- Half of a two-piece clamp that holds a therapist's handlebar to the back frame of a walking exoskeleton. Both halves are the same piece.
- The bar is a 22 × 2 mm aluminium tube and must not be drilled.
- Datum: tube axis. The frame's flat face lies 14 mm from it; the frame there is 32 to 34 mm wide and 8 mm thick.
- The frame has two M6 threads, 15.5 mm above and below the axis.
- A 400 N pull, 218 mm above the tube, is shared by two clamps: 44 N m of twist on each pair of halves.
- Indoors, dry. 120 halves a year.

With no hole allowed in the tube, friction must hold 44 N m. Two M6 at about 9 kN each press on both sides of it: 2 × 0.15 × 18 kN × 11 mm = 59 N m. I count on 50.

Each half stops 0.5 mm short of the tube's axis. The 1 mm gap between halves makes the screws squeeze the tube and not close metal on metal.

The block is 43 mm tall and 26 mm wide, which stays on the frame and supports the tube over its width. It leaves 3 mm behind the tube and 1.2 mm between bore and screw hole.

The section is constant and would suit an extrusion, but 120 short pieces don't repay a die. It is milled from 6061 on its side, then drilled across.

The model, in CadQuery:

```python
"""Handle clamp. Half of a split clamp. Two M6 draw a pair onto the undrilled tube and against the beam; each pair holds 50 N m"""

import cadquery as cq

HANDLE_D = 22
CLAMP_WIDTH, CLAMP_HALF, CLAMP_GAP, CLAMP_TOP, CLAMP_SCREW = 26, 21.5, 1, 14, 15.5
CLEARANCE = {3: 3.4, 4: 4.5, 5: 5.5, 6: 6.6}

handle = cq.Workplane("XY").circle(HANDLE_D / 2).extrude(CLAMP_WIDTH, both=True)
holes = (
    cq.Workplane("YZ")
    .pushPoints([(CLAMP_SCREW, 0), (-CLAMP_SCREW, 0)])
    .circle(CLEARANCE[6] / 2)
    .extrude(CLAMP_TOP)
)

result = (
    cq.Workplane("XY", origin=(CLAMP_GAP / 2, 0, 0))
    .box(CLAMP_TOP - CLAMP_GAP / 2, 2 * CLAMP_HALF, CLAMP_WIDTH, centered=(False, True, True))
    .edges("|Z")
    .fillet(1)
    .cut(handle)
    .cut(holes)
)
```
